A wafer grinder, built 40 times a year, needs a bed that holds two grinding portals and a rotary table in line while each wheel presses on its wafer with 300 N. From the table's axis, on a top plane 550 mm above damping pads at (±270, −333) and (±270, 425) mm, it seats a 660 × 800 mm ring bearing with twelve M10 screws on 770 mm, an index drive 207 mm lower with six on 236 mm, and portals standing at 30° and 150°, their M16 screws (±398, 402), (±162, 504) and (±162, 540) mm sideways and outward. A splash trough, gauge posts at (±447, 0) and arm lifts at (±519, −234) mm also stand on top; the trough drains by a 38 mm pipe down through the deck at (310, 310) mm, and cables and hoses rise to the table through the index drive; chuck drives 648 mm across swing below the bearing and need access to their belts, and cabinets leave 1200 mm of width.

Wheel and wafer must keep their places under 300 N, so stiffness and damping decide the form. Grey iron GJL-300 damps better than a welded steel box, and 40 a year carry a pattern for sand casting.

The base is a closed box with 25 mm walls. Its deck is 40 mm thick because the portals' M16 holes are drilled 34 mm deep and stay blind. Ribs 20 mm thick run outward from the well, four of them under the portals' legs.

The 660 mm well clears the swinging chuck drives by 6 mm all round, and a hollow boss in its middle carries the index drive. A register 800 mm across and 4 mm deep centres the bearing. Windows 300 mm high let the core sand out of every bay and a hand in to the belts.

Only the top, the feet and the index drive's seat carry machining stock. The portals' seats are scraped, and two 12 mm dowels a portal are reamed after alignment.

CAD program (FreeCAD, mm):

```python
"""Base. The origin lies on the table's axis, level with the underside of the feet; the top plane is at z = 550.
BEAMS_Y, MOUNTS, TABLE_Y and ARM_PIVOT count from the machine's front, BASE_Z, BASE_TOP and DRIVE_PLATE_Z from the floor."""

import FreeCAD as App
import Part
from FreeCAD import Vector
from math import cos, radians, sin, tan

SIDES = (-1, 1)  # left, right
MIDDLE = [(0, 0)]


def polar(r, angle, about=(0, 0)):
    return about[0] + r * cos(radians(angle)), about[1] + r * sin(radians(angle))


def circle(d, n, start=0, about=(0, 0)):
    """n places on a bolt circle."""
    return [polar(d / 2, start + 360 * k / n, about) for k in range(n)]


def grid(us, vs):
    return [(u, v) for u in us for v in vs]


def pair(pitch, about=0):
    return about - pitch / 2, about + pitch / 2


def four(w, h, about=(0, 0)):
    return grid(pair(w, about[0]), pair(h, about[1]))


def diagonal(w, h):
    return four(w, h)[::3]


def rect(w, h, r=0, about=(0, 0)):
    (u0, u1), (v0, v1) = pair(w, about[0]), pair(h, about[1])
    return [(u0, v0, r), (u1, v0, r), (u1, v1, r), (u0, v1, r)]


def both_halves(points):
    """The right half of an outline, closed by its mirror image."""
    return [*points, *[(-p[0], *p[1:]) for p in reversed(points)]]


METRIC = {4: (0.7, 4.5, 7, 3, 8), 5: (0.8, 5.5, 8.5, 4, 10), 6: (1, 6.6, 10, 5, 11), 8: (1.25, 9, 13, 6, 15),
          10: (1.5, 11, 16, 8, 18), 12: (1.75, 13.5, 18, 10, 20), 16: (2, 17.5, 24, 14, 26)}
DOWEL, DOWEL_IN = (12, 50), 20
CAST_STOCK = 4
CAST_FILLET = 10
SOLE_TOP = 113
BEAM = 100
FLOOR = SOLE_TOP + BEAM
BEAMS_Y = (75, 736, 957, 1715)
MOUNTS = grid(pair(540), BEAMS_Y[2:])
MOUNT_PAD = 25
DAMPER = 12
TABLE_Y = 1290
BASE_Z, BASE_TOP, BASE_WALL = FLOOR + MOUNT_PAD + DAMPER, 800, 25
BASE_HIGH, BASE_PAD, BASE_FLOOR, BASE_DECK = BASE_TOP - BASE_Z, 6, 30, 40
BASE_PLAN = [(130, -480, 30), (350, -350, 30), (590, -320, 30), (590, 440, 30), (400, 572, 30)]
BASE_ROOM = [(123, -455, 20), (342, -326, 40), (565, -298, 20), (565, 427, 20), (392, 547, 20)]
BASE_RIB, BASE_RIB_ANGLES = 20, (-5, 65, 115, 185, 270)  # four under the portals' legs, one to the front
BASE_FEET = [(x, y - TABLE_Y) for x, y in MOUNTS]
BASE_WINDOW_Z, BASE_WINDOW_HIGH, BASE_SIDE_WINDOWS, BASE_REAR_WINDOWS = 260, 300, pair(340), pair(675)
HOOK_HOLES, HOSE_WAY_Z, DRAIN_WAY_Y = grid((-210, 350), [460]), 130, 522
RING_IN = 660
RING_OUT = 800
REGISTER = 4
CHUCK_R = 240
RING_OUTER_HOLES = circle(770, 12, 15)
DRIVE_PLATE_Z = 713
DRIVE_PLATE = 12.7
INDEX_TOP = DRIVE_PLATE_Z + DRIVE_PLATE
INDEX_HIGH = 130
INDEX_FOOT_HOLES = circle(236, 6)
STAY = 3.04
INDEX_SEAT, INDEX_BOSS = INDEX_TOP - INDEX_HIGH - STAY - BASE_Z, 270
COLUMN_HOLES, COLUMN_DOWELS = both_halves([(398, 402), (162, 504), (162, 540)]), both_halves([(115, 522)])
TROUGH_EARS = [polar(484, a) for a in (90, 218, 322)]
DRAIN = polar(438, 45)
GAUGE_X = 447
GAUGE_STUD = (12, 20, 4)
CYLINDER_FEET = {12: diagonal(40, 35), 20: four(60, 48), 40: four(90, 70)}
ARM = 400
ARM_AT_CHUCK = 190
ARM_PIVOT = polar(-ARM, ARM_AT_CHUCK, (0, TABLE_Y - CHUCK_R))  # right arm; the left one is its mirror image
ARM_POST_R, ARM_POST_ANGLE = 140, -27


def across(axis, at, point=(0, 0)):
    """A point of the plane that crosses the axis at that place."""
    u, v = point[:2]
    return {"X": Vector(at, u, v), "Y": Vector(u, at, v), "Z": Vector(u, v, at)}[axis]


def outline(axis, at, points):
    corners = []
    for before, here, after in zip(points[-1:] + points[:-1], points, points[1:] + points[:1]):
        p, r = across(axis, at, here), here[2] if len(here) > 2 else 0
        if r > 0:
            a = (across(axis, at, before) - p).normalize()
            b = (across(axis, at, after) - p).normalize()
            half = a.getAngle(b) / 2
            corners.append([p + a * (r / tan(half)), p + (a + b).normalize() * (r / sin(half) - r), p + b * (r / tan(half))])
        else:
            corners.append([p])
    edges = []
    for corner, following in zip(corners, corners[1:] + corners[:1]):
        if len(corner) == 3:
            edges.append(Part.Arc(*corner).toShape())
        if (following[0] - corner[-1]).Length > 1e-6:
            edges.append(Part.LineSegment(corner[-1], following[0]).toShape())
    return Part.Face(Part.Wire(edges))


def prism(axis, start, end, points):
    return outline(axis, start, points).extrude(across(axis, end - start))


def bore(part, axis, start, end, d, points=MIDDLE):
    return part.cut([Part.makeCylinder(d / 2, abs(end - start), across(axis, min(start, end), p), across(axis, 1))
                     for p in points])


def turned(profile):
    """A profile of (radius, z) revolved about Z."""
    return outline("Y", 0, profile).revolve(Vector(0, 0, 0), Vector(0, 0, 1), 360)


def drilled(part, at, points, *steps):
    """Holes down from the height at, in steps of diameter and depth."""
    for d, depth in steps:
        part = bore(part, "Z", at - depth, at, d, points)
    return part


def tap(part, at, points, m, depth):
    """Tapped holes, drilled three pitches deeper than the thread."""
    pitch = METRIC[m][0]
    return drilled(part, at, points, (m, depth), (round(m - pitch, 1), depth + 3 * pitch))


def dowel_holes(part, at, points):
    return drilled(part, at, points, (DOWEL[0], DOWEL_IN + 4.5), (DOWEL[0] - 0.2, DOWEL_IN + 5))


def core_out(part, rooms):
    """Rooms in a casting, with all their corners filleted."""
    for room in rooms.Solids:
        part = part.cut(room.makeFillet(CAST_FILLET, room.Edges))
    return part


def clear(part, at, points, m, depth):
    """Clearance holes."""
    return drilled(part, at, points, (METRIC[m][1], depth))


def placed(x, y, angle=0):
    return App.Placement(Vector(x, y, 0), App.Rotation(Vector(0, 0, 1), angle))


def plan_of(place, points):
    """Where points of a placed part lie in plan."""
    return [tuple(place.multVec(Vector(p[0], p[1], 0)))[:2] for p in points]


def arm_post(side):
    """The foot of a transfer arm's lift, with x pointing away from the arm's pivot."""
    return placed(side * ARM_PIVOT[0], ARM_PIVOT[1], 90 - side * (90 - ARM_POST_ANGLE)) * placed(ARM_POST_R, 0)


def base_casting():
    deck, top = BASE_HIGH - BASE_DECK, BASE_HIGH + CAST_STOCK
    window = lambda wide, at: rect(wide, BASE_WINDOW_HIGH, 40, (at, BASE_WINDOW_Z))
    origin, up = Vector(0, 0, 0), Vector(0, 0, 1)

    # the ring wall's seam is turned into the front rib
    walls = [Part.makeCylinder(RING_IN / 2 + BASE_WALL, top).rotated(origin, up, 270)]
    for angle in BASE_RIB_ANGLES:
        walls.append(Part.makeBox(RING_OUT, BASE_RIB, top, Vector(0, -BASE_RIB / 2, 0)).rotated(origin, up, angle))
    bays = prism("Z", BASE_FLOOR, deck, both_halves(BASE_ROOM)).cut(walls)

    part = prism("Z", BASE_PAD, top, both_halves(BASE_PLAN))
    part = part.makeFillet(BASE_PAD, [e for e in part.Edges if e.CenterOfMass.z < BASE_PAD + 0.01])
    part = part.fuse([prism("Z", -CAST_STOCK, BASE_PAD, rect(110, 64, 28, at)) for at in BASE_FEET])
    part = core_out(part, bays)
    part = part.cut(turned([
        (0, top), (0, INDEX_SEAT + CAST_STOCK), (INDEX_BOSS / 2, INDEX_SEAT + CAST_STOCK), (INDEX_BOSS / 2, BASE_FLOOR, CAST_FILLET),
        (RING_IN / 2, BASE_FLOOR, CAST_FILLET), (RING_IN / 2, top)]))  # the well in which the chuck drives swing
    part = part.cut(turned([(0, 0), (105, 0), (105, INDEX_SEAT - 35, 20), (40, INDEX_SEAT - 35, 5), (40, top), (0, top)]))
    for side, y in grid(SIDES, BASE_SIDE_WINDOWS):
        part = part.cut(prism("X", side * 150, side * 600, window(170, y)))
    for front, rear in zip(BASE_FEET[::2], BASE_REAR_WINDOWS):
        part = part.cut(prism("Y", -500, -320, window(130, front[0])))
        part = part.cut(prism("Y", 530, 600, window(130, rear)))
    part = part.cut(prism("Y", 200, 600, window(260, 0)))
    part = bore(part, "X", *pair(INDEX_BOSS + 10), 90, [(0, HOSE_WAY_Z)])  # looms to the table
    for side in SIDES:
        part = bore(part, "X", side * 550, side * 600, 60, HOOK_HOLES)  # lifting hooks
    part = bore(part, "Z", deck, top, 50, [DRAIN])
    part = bore(part, "X", 380, 520, 50, [(DRAIN_WAY_Y, HOSE_WAY_Z)])  # drain hose
    return part


BASE_DOWELS = both_halves(plan_of(placed(0, 0, -60), COLUMN_DOWELS))

part = base_casting()
part = part.common(Part.makeBox(1400, 1400, BASE_HIGH, Vector(-700, -700, 0)))
part = bore(part, "Z", BASE_HIGH - REGISTER, BASE_HIGH, RING_OUT)
part = bore(part, "Z", INDEX_SEAT, BASE_HIGH, INDEX_BOSS + 10)
part = clear(part, BASE_FLOOR, BASE_FEET, 16, BASE_FLOOR)
part = tap(part, INDEX_SEAT, INDEX_FOOT_HOLES, 10, 20)
part = tap(part, BASE_HIGH - REGISTER, RING_OUTER_HOLES, 10, 20)
part = tap(part, BASE_HIGH, TROUGH_EARS, 6, 12)
part = tap(part, BASE_HIGH, grid(pair(2 * GAUGE_X), [0]), GAUGE_STUD[0], GAUGE_STUD[1] + 4)
part = tap(part, BASE_HIGH, both_halves(plan_of(placed(0, 0, -60), COLUMN_HOLES)), 16, 28)
part = dowel_holes(part, BASE_HIGH, BASE_DOWELS)
part = tap(part, BASE_HIGH, both_halves(plan_of(placed(0, -TABLE_Y) * arm_post(1), CYLINDER_FEET[40])), 8, 22)

result = part.removeSplitter()
Part.show(result)
```
